Two of these rods keep a cylinder's tool plate from turning. They stand opposite each other, 22.6 mm apart.

Zero is the front cover's outer face, with the cylinder retracted. The rod runs in two lined bushes of 4 mm bore, from 0.5 to 8.5 mm behind zero. Behind them it passes freely through a 5 mm hole and, from 10.5 mm behind zero, a 6 mm channel that opens at the rear face, 75 mm behind zero; the rod must never come out there. In front, a 4.1 mm pocket in the plate ends 5.3 mm ahead of zero. An M2.5 x 10 screw comes through the plate and reaches 7.6 mm into the rod.

The plate moves out by 40 mm and the rod must still fill both bushes. The screw is tightened last, with the cylinder assembled, when only the rear opening gives access to the rod. The tool twists with 0.1 N m.

Length follows from full stroke: 5.3 + 40 + 8.5 = 53.8 mm just fills the bushes. I make the rod 57 mm, which leaves 3.2 mm behind them and keeps it deep inside when retracted.

The twist gives 100 / 22.6 = 4.4 N on each rod. Over 45 mm of free length that is 199 N mm, at most 40 MPa at the drilled end, so 4 mm is ample.

Stainless 303 is turned at both ends and ground centreless to 3.97 mm, which gives 0.03 mm of play. A plain cylinder without shoulders suits that grinding.

The front end is tapped M2.5. Its thread begins 2.5 mm deep, so the screw has free length to stretch and hold its preload.

Tightening that screw would spin the rod. The free end therefore has a broached hexagon socket for a 2 mm key, 2.5 mm deep, reached through the channel. A chamfer there leads the rod into its bushes.

CAD program (CadQuery, mm):

```python
"""Guide rod. Its free rear end lies on z = 0, which is 51.7 mm behind the front cover's outer face when retracted; z points forward, to the plate."""

import math
import cadquery as cq

PLAY = 0.03  # comes off the rod's diameter, so that it runs in its bushes
EDGE = 0.2  # broken edges
LEAD = 0.3  # lead-in of seats and rods
DRILL_POINT = 118
COARSE = {2.5: 0.45, 3: 0.5, 4: 0.7, 5: 0.8, 6: 1}  # ISO metric pitches
GUIDE_SCREW = dict(d=2.5, length=10, head_d=4.5, head_l=2.5, key=2, hole=2.7, relief=2.6, pocket_d=5, pocket_l=2.8)  # ISO 4762
GUIDE_D, GUIDE_L = 4, 57
GUIDE_SOCKET_AF, GUIDE_SOCKET_L = 2.05, 2.5  # in the free end: a 2 mm hexagon key holds the rod through the rear cover's open hole
GUIDE_SOCKET_DRILL_D, GUIDE_SOCKET_DRILL_L = 2.1, 4
ROD_RELIEF_L = 2.5  # the thread begins this deep, so that the plate's screw stretches and keeps its preload
ROD_TAP_L, ROD_DRILL_L = 9, 11


def half_section(points):
    """What a round piece is revolved from: (radius, z)."""
    return cq.Workplane("XZ").polyline(points).close()


def tap_drill(d):
    return round(d - COARSE[d], 2)


def drilled(d, depth, thread=0, thread_depth=0, sink=0):
    """A blind hole down from z = 0 that ends in the drill's point, with its thread and countersink."""
    mouth = (thread or d) / 2
    points = [(0, 0), (mouth + sink, 0), (mouth, -sink)] if sink else [(0, 0), (mouth, 0)]
    if thread:
        points += [(mouth, -thread_depth), (d / 2, -thread_depth)]
    points += [(d / 2, -depth), (0, -depth - d / 2 / math.tan(math.radians(DRILL_POINT / 2)))]
    return half_section(points).revolve(360, (0, 0, 0), (0, 1, 0))


def yoke_screw_hole(screw):
    """The relieved, tapped hole in a rod's end."""
    tapped = drilled(tap_drill(screw["d"]), ROD_DRILL_L, screw["d"], ROD_TAP_L)
    return tapped.union(drilled(screw["relief"], ROD_RELIEF_L, sink=EDGE / 2))


r = (GUIDE_D - PLAY) / 2
rod = half_section(
    [(0, 0), (r - LEAD, 0), (r, 2 * LEAD), (r, GUIDE_L - EDGE / 2), (r - EDGE / 2, GUIDE_L), (0, GUIDE_L)]
).revolve(360, (0, 0, 0), (0, 1, 0))
socket_drill = drilled(GUIDE_SOCKET_DRILL_D, GUIDE_SOCKET_DRILL_L, sink=LEAD).rotate((0, 0, 0), (1, 0, 0), 180)
socket = cq.Workplane("XY").polygon(6, GUIDE_SOCKET_AF / math.cos(math.pi / 6)).extrude(GUIDE_SOCKET_L)

result = (
    rod.cut(yoke_screw_hole(GUIDE_SCREW).translate((0, 0, GUIDE_L)))
    .cut(socket_drill)
    .cut(socket)
)
```
